- Job: close the top of a crane claw's barrel and carry the whole claw on its rope.
- Barrel: Ø51.35 outside, with a 0.6 mm chamfer on its rim. The rim is the datum.
- Three M4 truss-head screws enter from the side, 6.7 mm below the rim, at 0°, 120° and 240°. They run through the barrel into the solenoid.
- At 180°, on the same level, the cord's neck (8.3 wide × 10.3 high) lies in a notch of the barrel that is open upward. The cap must close it from above.
- The rope passes through the middle in a bought eyelet with a tube for a 3.5 mm hole and a 6 mm rim. The rim should not stand proud.
- Load: 1.24 kg with a prize, or 12 N, with jerks from the winch.
- Warm air from a coil of about 10 W must escape upward.
- Yearly need: 3,000.

A cup with a closed top and a side skirt can be drawn in one piece. From a blank of about 80 mm to Ø54.7 the ratio is about 1.5, within one draw for DC01. The sheet is 1.5 mm, far more than 12 N needs, but it gives the eyelet and the screws a firm seat. It is painted black.

- The bore is 51.7 mm, 0.35 mm over the barrel, and the height 16.3 mm. The inside corner of R1.8 passes the barrel's chamfered rim.
- A shallow dish, 0.8 mm deep, sinks the eyelet's rim flush with the top.
- Three curved vents, 5 mm wide on a 19 mm radius, let the warm air out and leave broad webs to carry the rope's pull.
- The notch for the cord opens downward, so the cap drops over the neck and traps it against the barrel.
- The screw holes are 4.5 mm, to allow for play between cap and barrel.

CAD program (CadQuery, mm):

```python
"""Cap. Its z = 0 is the skirt's lower edge, 14.3 below the barrel's rim, and the closed top is up.

BARREL_Z and CAP_Z are the heights of the barrel's and the cap's lower edges in the whole claw; CAP_SCREW_H is measured from the barrel's lower edge.
"""

import math
import cadquery as cq

BARREL_Z = 150
CAP_SCREW_ANGLES = (0, 120, 240)
CAP_SCREW_H = 108.8
CAP_CLEAR = 4.5
CORD_ANGLE, NOTCH_W = 180, 8.5
NOTCH_OVAL = 1  # each notch runs this far past the cord's axis, for an oval neck that can't turn
CAP_Z, CAP_BORE, CAP_T, CAP_H, CAP_BEND = 251.2, 51.7, 1.5, 16.3, 1.8
CAP_VENT_R, CAP_VENT_W, CAP_VENT_ARC, CAP_VENT_CORNER = 19, 5, 72, 1
EYELET_DOME = 0.8
EYELET_HOLE = 3.5
DISH_D, DISH_SLOPE = 7, 20  # sinks the eyelet flush with the cap
CAP_D = CAP_BORE + 2 * CAP_T
CORD_Z = BARREL_Z + CAP_SCREW_H


def polar(r, angle):
    return r * math.cos(math.radians(angle)), r * math.sin(math.radians(angle))


def cup(d, top, bend, dish):
    """A round body from z = 0 up, with a rounded top edge, and a dish whose floor has this diameter."""
    return (
        cq.Workplane("XZ")
        .lineTo(d / 2, 0)
        .lineTo(d / 2, top - bend)
        .tangentArcPoint((d / 2 - bend, top), relative=False)
        .lineTo(dish / 2 + EYELET_DOME / math.tan(math.radians(DISH_SLOPE)), top)
        .lineTo(dish / 2, top - EYELET_DOME)
        .lineTo(0, top - EYELET_DOME)
        .close()
        .revolve(360, (0, 0), (0, 1))
    )


def cap_outside():
    return cup(CAP_D, CAP_H, CAP_BEND + CAP_T, DISH_D)


def cap_inside():
    return cup(CAP_BORE, CAP_H - CAP_T, CAP_BEND, DISH_D + 2 * CAP_T * math.tan(math.radians(DISH_SLOPE / 2)))


def cap_vent():
    inner, outer = CAP_VENT_R - CAP_VENT_W / 2, CAP_VENT_R + CAP_VENT_W / 2
    half = CAP_VENT_ARC / 2
    return (
        cq.Workplane("XY")
        .moveTo(*polar(inner, -half))
        .lineTo(*polar(outer, -half))
        .threePointArc(polar(outer, 0), polar(outer, half))
        .lineTo(*polar(inner, half))
        .threePointArc(polar(inner, 0), polar(inner, -half))
        .close()
        .extrude(CAP_H)
        .edges("|Z")
        .fillet(CAP_VENT_CORNER)
    )


cap = cap_outside().cut(cap_inside())
cap = cap.cut(cq.Workplane("XY").circle(EYELET_HOLE / 2).extrude(CAP_H))

vent = cap_vent()
screw_hole = cq.Workplane("YZ", origin=(0, 0, CORD_Z - CAP_Z)).circle(CAP_CLEAR / 2).extrude(CAP_D)
for angle in CAP_SCREW_ANGLES:
    cap = cap.cut(vent.rotate((0, 0, 0), (0, 0, 1), angle))
    cap = cap.cut(screw_hole.rotate((0, 0, 0), (0, 0, 1), angle))

notch = (
    cq.Workplane("YZ", origin=(0, 0, CORD_Z - CAP_Z))
    .center(0, -NOTCH_W)
    .slot2D(2 * (NOTCH_W + NOTCH_OVAL) + NOTCH_W, NOTCH_W, 90)
    .extrude(CAP_D)
)
cap = cap.cut(notch.rotate((0, 0, 0), (0, 0, 1), CORD_ANGLE))

result = cap
```
